Between a solenoid's steel housing and its 29 × 30 mm terminal base, a seal must keep splashing water and oil out to IP65 beside a warm coil. With x and y from the base's centre, the base stands 1.5 mm off the housing on 5.2 mm pads at (10.5, 8.75) and (−10.5, −8.75), and a lip 1.1 mm wide and 0.35 mm high runs round inside its edge and inside both pads. An earth blade 6.3 mm wide lies directly on the housing from y = −11.9 mm under a 6.2 mm washer and turns up by 9.4 mm, a circuit board rests 1.5 mm up with 1.2 mm solder tails below it at (±9, ±2.5), and two coil leads rise through a 5 mm hole at (−6, 0) in the 2 mm housing wall; 20,000 sets are built a year.

One piece does two jobs here: it seals the base and protects the leads where they pass the steel edge. A flat sheet could be cut out, but the grommet stands 2 mm below it, so the part is compression moulded, in FKM because oil splashes on it.

The sheet is 1.5 mm thick, equal to the pads, so only the lip squeezes it, by 0.35 / 1.5 = 23%. The pads pass through 5.4 mm holes and stop the screws from crushing the rubber.

A middle slot, 6.7 × 24.2 mm, lets the earth blade lie metal to metal on the housing and clears its washer by 0.25 mm a side. Four 2.8 mm holes make room for the solder under the board. All these openings but the pad holes lie inside the lip, so they do not break the seal.

The grommet fills the 5 mm hole through the full wall, and its own 3.5 mm hole takes both leads.

The model, in OpenSCAD:

```openscad
// Gasket.

$fn = 96;
eps = 0.01;

HOUSING_W = 35;
HOUSING_BORE = 31;
BASE_L = 29;
BASE_W = 30;
BASE_R = 1.5;
BASE_SCREW_X = 10.5;
BASE_SCREW_Y = 8.75;
BASE_SCREWS = [for (way = [-1, 1]) [way * BASE_SCREW_X, way * BASE_SCREW_Y]];
PAD_D = 5.2;
BLADE_W = 6.3;
BLADE_OFF = 9;
BLADE_R = 1.5;
TAIL_W = 1.2;
TAIL_PITCH = 5;
BLADE_PLAY = 0.2;
EARTH_TOE_Y = -BASE_SCREW_Y - BLADE_W / 2;
LEAD_HOLE = 5;
LEAD_X = -6;
GASKET_T = 1.5;
GROMMET_L = (HOUSING_W - HOUSING_BORE) / 2;
GROMMET_HOLE = 3.5;

module rounded_rectangle(l, w, r) {
    offset(r = r)
        square([l - 2 * r, w - 2 * r], center = true);
}

module gasket_profile() {
    difference() {
        rounded_rectangle(BASE_L, BASE_W, BASE_R);
        // for the earth blade
        rounded_rectangle(BLADE_W + 2 * BLADE_PLAY, 2 * (BLADE_PLAY - EARTH_TOE_Y), BLADE_R);
        for (p = BASE_SCREWS)
            translate(p)
                circle(d = PAD_D + BLADE_PLAY);
        // for the tails' solder
        for (x = [-BLADE_OFF, BLADE_OFF], y = [-TAIL_PITCH / 2, TAIL_PITCH / 2])
            translate([x, y])
                circle(r = TAIL_W + BLADE_PLAY);
    }
}

module gasket() {
    difference() {
        union() {
            linear_extrude(GASKET_T)
                gasket_profile();
            // grommet for the leads
            translate([LEAD_X, 0, -GROMMET_L])
                cylinder(d = LEAD_HOLE, h = GROMMET_L + GASKET_T / 2);
        }
        translate([LEAD_X, 0, -GROMMET_L - eps])
            cylinder(d = GROMMET_HOLE, h = GROMMET_L + GASKET_T + 2 * eps);
    }
}

gasket();
```
